The turning head of a prosthetic knee has a 13 mm wide fork in its back, where a damper's rod eye works, and this shield covers the head's back and closes the fork's upper end against dust and cloth. Seen from the knee axis, the head is a drum of 28 mm radius and 38 mm width whose back runs straight down below the axis, and it turns through 125 degrees between frame cheeks 40.2 mm apart. The drum is cut off flat 25 mm above the axis, and the fork runs out through this flat; the round foot of a pyramid adapter, 38 mm across, stands on the flat and covers the fork from 11 mm behind the axis forward. The rod eye is 12 mm wide and must pass without touching from 130 degrees, counted from the front over the top, down to the shield's lower end; 1,500 shields a year will see rain and sweat.

The shield rides on the head, so it has no load of its own beyond rubbing cloth, and it must follow a drum that turns into a flat. I press it in chloroprene rubber over a core of the head's shape, 1 mm thick, and glue it on all over.

It is 36 mm wide, which leaves about 2 mm to each cheek. It starts at 119 degrees and ends 22 mm below the axis. The first 11 degrees are unbroken and bridge the fork in the head's back. Alone, they don't close its upper end: in the flat top a gap 13 mm wide and 2.6 to 3.7 mm long stays open between their edge and the adapter's foot. So the upper edge has a tongue 12.9 mm wide and 2 mm thick, which lies in the fork flush with the flat top and runs forward to 8 mm behind the axis, 1.9 to 3 mm of it under the adapter's foot; it clears the eye by 3.5 mm. From 130 degrees down I cut a 14 mm slot, open at the lower end, so the 12 mm eye has 1 mm on each side. A closed slit with lips would seal better, but the eye would drag on it at every step. Two small beads run across the back, interrupted by the slot.

CAD program (FreeCAD, mm):

```python
"""Dust shield."""

import math
import FreeCAD as App
import Part
from FreeCAD import Vector

GLUE = 0.05
HEAD_R = 28
HEAD_TOP = 25
FORK_W = 13
SHIELD_W, SHIELD_T, SHIELD_START, SHIELD_END = 36, 1, 119, -22  # an angle from the front over the top, and a z
SHIELD_SLOT, SHIELD_BEADS, BEAD_R = (14, 130), (149, -3), 0.7  # the slot's width and the angle where it starts; the beads' angle and z
SHIELD_TONGUE = (2, -8)  # thickness, and the y of its front end; it closes the fork up to the adapter's foot


def sin(angle):
    return math.sin(math.radians(angle))


def cos(angle):
    return math.cos(math.radians(angle))


def across(wire, x0, x1):
    """A side outline in (y, z), drawn out from x0 to x1."""
    face = Part.Face(wire)
    face.translate(Vector(x0, 0, 0))
    return face.extrude(Vector(x1 - x0, 0, 0))


def outline(points):
    """A closed polygon in (y, z)."""
    corners = [Vector(0, y, z) for y, z in points]
    return Part.makePolygon(corners + corners[:1])


def behind_head(start):
    """The zone behind the axis from an angle down to the shield's end, from the side."""
    far = 2 * HEAD_R
    return outline([(0, 0), (far * cos(start), far * sin(start)), (-far, SHIELD_END), (-HEAD_R / 2, SHIELD_END)])


def shield_side():
    """The wall from the side: round the drum, and straight down under the axis."""
    def on_arc(radius, angle):
        return Vector(0, radius * cos(angle), radius * sin(angle))

    r_in, r_out = HEAD_R + GLUE, HEAD_R + GLUE + SHIELD_T
    middle = (SHIELD_START + 180) / 2
    top_out, top_in = on_arc(r_out, SHIELD_START), on_arc(r_in, SHIELD_START)
    axis_out, axis_in = Vector(0, -r_out, 0), Vector(0, -r_in, 0)
    end_out, end_in = Vector(0, -r_out, SHIELD_END), Vector(0, -r_in, SHIELD_END)
    return Part.Wire([
        Part.Arc(top_out, on_arc(r_out, middle), axis_out).toShape(),
        Part.LineSegment(axis_out, end_out).toShape(),
        Part.LineSegment(end_out, end_in).toShape(),
        Part.LineSegment(end_in, axis_in).toShape(),
        Part.Arc(axis_in, on_arc(r_in, middle), top_in).toShape(),
        Part.LineSegment(top_in, top_out).toShape(),
    ])


def tongue_side():
    """The tongue from the side: flush with the head's flat top, and rooted in the shield's wall."""
    thick, front = SHIELD_TONGUE
    root = HEAD_R + GLUE + SHIELD_T / 2
    top = HEAD_TOP - GLUE
    bottom = top - thick
    return outline([
        (front, bottom),
        (front, top),
        (-math.sqrt(root**2 - top**2), top),
        (-math.sqrt(root**2 - bottom**2), bottom),
    ])


outer, (wide, start), (turn, z) = HEAD_R + GLUE + SHIELD_T - 0.2, SHIELD_SLOT, SHIELD_BEADS
shield = across(shield_side(), -SHIELD_W / 2, SHIELD_W / 2)
bead = Part.makeCylinder(BEAD_R, SHIELD_W, Vector(-SHIELD_W / 2, -outer, 0), Vector(1, 0, 0))
upper_bead = bead.rotated(Vector(0, 0, 0), Vector(1, 0, 0), turn - 180)
lower_bead = bead.translated(Vector(0, 0, z))
shield = shield.multiFuse([upper_bead, lower_bead]).removeSplitter()
shield = shield.cut(across(behind_head(start), -wide / 2, wide / 2))
shield = shield.fuse(across(tongue_side(), GLUE - FORK_W / 2, FORK_W / 2 - GLUE)).removeSplitter()

result = shield
Part.show(result)
```
